At one end of its travel a cylinder's piston lands on this ring with up to 3 J left, then leans on it with 4,021 N; it may sink at most 4 mm. It lies against a flat cap face, around a 28.06 mm neck and behind a 30 mm shoulder that is 5 mm from that face, while an air hole in the face, starting 25.1 mm from the axis, must stay open. The piston's flat face begins at 37 mm diameter, and air that emerges around the neck's spigot has to reach all of that face while the piston rests. Expect -10 to +60 °C and a need of 1,200 a year.

A ring that absorbs a blow and recovers every time calls for an elastomer. Polyurethane of 95 Shore A is moulded to shape, with the parting line at the back, away from the piston.

The shoulder fixes the thickness at 5 mm. The 27.5 mm hole stretches onto the neck, so the ring stays put without glue. The outside is moulded to 50 mm and grows to about 50.3 mm on the neck, so its rim laps the edge of the air hole by less than 0.1 mm. It bulges further when squeezed, but most of the 8 mm hole stays open.

Four grooves, 7 mm wide and 2.5 mm deep, cross the piston side from hole to rim. Without them the resting piston would shut the air in around the spigot and start on a small area. They leave about 700 mm² of contact, so the full thrust presses with 5.7 MPa. The sink under blow and thrust is estimated at 1.8 mm, to be tested against the 4 mm allowed.

The part in build123d (millimetres):

```python
"""Damper. Its grooved piston side is at z = 0, and its back, which lies against the cap face, at z = 5."""

from build123d import *

SPIGOT_SEAT = (28, 12)
DAMPER, DAMPER_THICK, DAMPER_HOLE = 50, 5, SPIGOT_SEAT[0] - 0.5  # polyurethane of 95 Shore A
DAMPER_GROOVE, DAMPER_GROOVES = (7, 2.5), 4  # let the air reach the whole piston while it rests there
ABOVE = (Align.CENTER, Align.CENTER, Align.MIN)

with BuildPart() as damper:
    Cylinder(DAMPER / 2, DAMPER_THICK, align=ABOVE)
    Hole(DAMPER_HOLE / 2)
    with PolarLocations(DAMPER / 2, DAMPER_GROOVES):
        Box(DAMPER / 2 + 2, *DAMPER_GROOVE, align=ABOVE, mode=Mode.SUBTRACT)

result = damper.part
```
